- Floor of a module that clamps a climbing robot to a bridge stay; 3 a year, used in rain. x runs downhill from the middle, y across.
- End plates stand 162 mm apart; their M5 screws enter at y ±45.
- Side panels, 10 mm thick, meet it at 120 degrees; outer corners at y ±81.9.
- Inside:
  - threaded M4 corner blocks at x 0 and ±69.5, y ±69.2
  - rod lock, M5 screws from above at x 3 and 48, y ±14
  - jaw rods, threaded M6, (17, ±47)
  - roller rods, threaded M6, (-41, ±57), inside 34 mm springs of 225 N
- Outside:
  - air cylinder, threaded M8 on a 56.5 square round (17, 0), 20 mm rod through the deck, pushing away with 2,350 N
  - mast, threaded M6 at (-17, ±59), (32, ±59), (-56, ±20), adding 600 N; its sides cover y ±(54 to 64) from x -50 to 42
  - tie plate, M6 screws from below at (71, ±22)

Nearly everything in the module's lower half hangs on the floor, so it stays one closed plate without windows: 10 mm 6061-T6, drilled from outside and then cut out and mitred from inside.

- Screws set the thickness, not bending. A spring pocket and the countersink under it take 5 + 3.4 = 8.4 mm, and ten millimetres leaves 2.5 mm of metal on each side of the M5 threads in the ends. With 2,950 N at mid-span between corner blocks 138 mm apart, the moment is 102 N m. Across the 22 mm rod hole 140 mm of plate remains, which gives 44 MPa; 6061-T6 yields at about 276 MPa.
- The roller rods' screws come up under the mast's sides, so they are countersunk flush. The jaw rods' screws are countersunk too.
- Pockets of 35 mm, 5 mm deep, centre the springs and leave 5 mm under the rods for the screw heads.
- Parts with their own threads get clearance holes; the lock and tie plate get threads in the deck.
- Two 5.5 mm drains lie at the downhill end, where water collects.

The model, in build123d:

```python
"""Clamp bottom deck, drawn upside down: z = 0 is its outer face, and z points down out of the module."""

import functools
import math
from build123d import *

MODULE, MODULE_GAP = 178, 18
FLATS, CORNER = 300, 165  # across the decks; from the middle to a split corner
SPLIT = 12
END_T, WALL = 8, 10
PANEL_SLOPE = 60
SIN, COS = math.sin(math.radians(PANEL_SLOPE)), math.cos(math.radians(PANEL_SLOPE))
RISE = (FLATS - SPLIT) / 2
SIDE = RISE / SIN
DECK_HALF = CORNER - SIDE * COS
MITRE = WALL * COS / SIN
INSIDE = MODULE - 2 * END_T
CLIMB_X = -MODULE / 2
CLAMP_X = CLIMB_X - MODULE - MODULE_GAP
END_SCREW_Y = 45
DRAIN_D, DRAIN_X, DRAIN_Y = 5.5, 76, 34  # at the downhill end of the bottom decks
BLOCK_AF = 24
BLOCK_PITCH = 69.5
BLOCK_Z = RISE - WALL - BLOCK_AF / 2
BLOCK_Y = CORNER - (WALL + BLOCK_AF / 2 + BLOCK_Z * COS) / SIN
BLOCK_XS = (-BLOCK_PITCH, 0, BLOCK_PITCH)
TIE_X = 27
TIE_Y = 22
TIE_HOLE_X = (MODULE + MODULE_GAP) / 2 - TIE_X
REAR_ROLLER_X = -41
ROD_Y = 57
SPRING_D = 34
SPRING_SEAT = 5
JAW_X = 17  # from the middle of the clamp module
CYLINDER_HOLES = 56.5
ROD_HOLE = 22
LOCK_SCREW_X, LOCK_SCREW_Y = (-14, 31), 14
JAW_ROD_Y = 47
WEB_X = -335
MAST_HALF = 64
WEB_T = 12
MAST_SIDE_Y = MAST_HALF - WALL / 2
HANG_DEPTHS, HANG_WEB_Y = (33, 82), 20  # screws from the deck into the mast
METRIC = {3: (0.5, 3.4, 5.5, 2.5, 6.5), 4: (0.7, 4.5, 7, 3, 8), 5: (0.8, 5.5, 8.5, 4, 9.5), 6: (1, 6.6, 10, 5, 11), 8: (1.25, 9, 13, 6, 15), 10: (1.5, 11, 16, 8, 18)}
SUNK = 0.4  # of a cap head under the face
POINT = 0.3  # height of a drill's point, per diameter
BOTH = (-1, 1)
PX = (1, 0, 0)
NX = (-1, 0, 0)
NZ = (0, 0, -1)


def facing(way, *points):
    """Places at these points whose z points that way."""
    return [Location(Plane(origin=point, z_dir=way)) for point in points]


def square(pitch, x=0, y=0, z=0):
    return [(x + i * pitch / 2, y + j * pitch / 2, z) for i in BOTH for j in BOTH]


def spun(*outline):
    """A solid of revolution about z, from (radius, height) corners."""
    return Solid.revolve(Face(Wire.make_polygon([(r, 0, z) for r, z in outline])), 360, Axis.Z)


def bore(*outline):
    """Cuts a hole at the current locations; (diameter, depth) corners from its mouth inward."""
    corners = [(d / 2, -depth) for d, depth in outline]
    add(spun((0, corners[0][1]), *corners, *([(0, corners[-1][1])] if corners[-1][0] else [])), mode=Mode.SUBTRACT)


def drilled(d, depth):
    bore((d, 0), (d, depth))


def tapped(size, depth, spare=3):
    """A blind thread; the tap drill goes some pitches deeper."""
    core = size - METRIC[size][0]
    end = depth + spare * METRIC[size][0]
    bore((size, 0), (size, depth), (core, depth), (core, end), (0, end + POINT * core))


def clearance(size, depth):
    drilled(METRIC[size][1], depth)


def counterbored(size, depth, sink=None):
    _, hole, _, _, wide = METRIC[size]
    sink = sink or size + SUNK
    bore((wide, 0), (wide, sink), (hole, sink), (hole, depth))


def countersunk(size, depth):
    hole, wide = METRIC[size][1], 2.24 * size
    bore((wide, 0), (hole, (wide - hole) / 2), (hole, depth))


DECK_SCREWS = [(x, s * BLOCK_Y) for x in BLOCK_XS for s in BOTH]
HANG_SCREWS = [(WEB_X - CLAMP_X + depth, s * MAST_SIDE_Y) for depth in HANG_DEPTHS for s in BOTH] + [(WEB_X - CLAMP_X - WEB_T / 2, s * HANG_WEB_Y) for s in BOTH]
JAW_RODS = [(JAW_X, s * JAW_ROD_Y) for s in BOTH]
LOCK_SCREWS = [(x, s * LOCK_SCREW_Y) for x in LOCK_SCREW_X for s in BOTH]


def mitred(low, high, end_screws):
    """A plate between the end plates, mitred along both long edges and tapped in both ends."""
    with BuildPart() as plate:
        with BuildSketch(Plane.YZ):
            Polygon((low + MITRE, -WALL), (high - MITRE, -WALL), (high, 0), (low, 0), align=None)
        extrude(amount=INSIDE / 2, both=True)
        for s, way in ((1, PX), (-1, NX)):
            with Locations(*facing(way, *[(s * INSIDE / 2, y, -WALL / 2) for y in end_screws])):
                tapped(5, 9.5)
    return plate.part


@functools.cache
def deck_blank(tie_side):
    with BuildPart() as deck:
        add(mitred(-DECK_HALF, DECK_HALF, (-END_SCREW_Y, END_SCREW_Y)))
        with Locations(*DECK_SCREWS):
            counterbored(4, WALL)
        with Locations(*[(tie_side * TIE_HOLE_X, s * TIE_Y) for s in BOTH]):
            drilled(6, WALL)  # M6, for the tie plate
    return deck.part


def rod_seats(x):
    """Spring seats, and holes for the screws of the guide rods."""
    with Locations(*[(x, s * ROD_Y) for s in BOTH]):
        countersunk(6, WALL)
    with Locations(*facing(NZ, *[(x, s * ROD_Y, -WALL) for s in BOTH])):
        drilled(SPRING_D + 1, SPRING_SEAT)


def drains():
    with Locations(*[(DRAIN_X, s * DRAIN_Y) for s in BOTH]):
        drilled(DRAIN_D, WALL)


with BuildPart() as deck:
    add(deck_blank(1))
    rod_seats(REAR_ROLLER_X)
    drains()
    with Locations(*JAW_RODS):
        countersunk(6, WALL)
    with Locations((JAW_X, 0)):
        drilled(ROD_HOLE, WALL)
    with Locations(*square(CYLINDER_HOLES, JAW_X)):
        clearance(8, WALL)
    with Locations(*[(JAW_X + x, y) for x, y in LOCK_SCREWS]):
        drilled(5, WALL)  # M5
    with Locations(*HANG_SCREWS):
        clearance(6, WALL)

result = deck.part
```
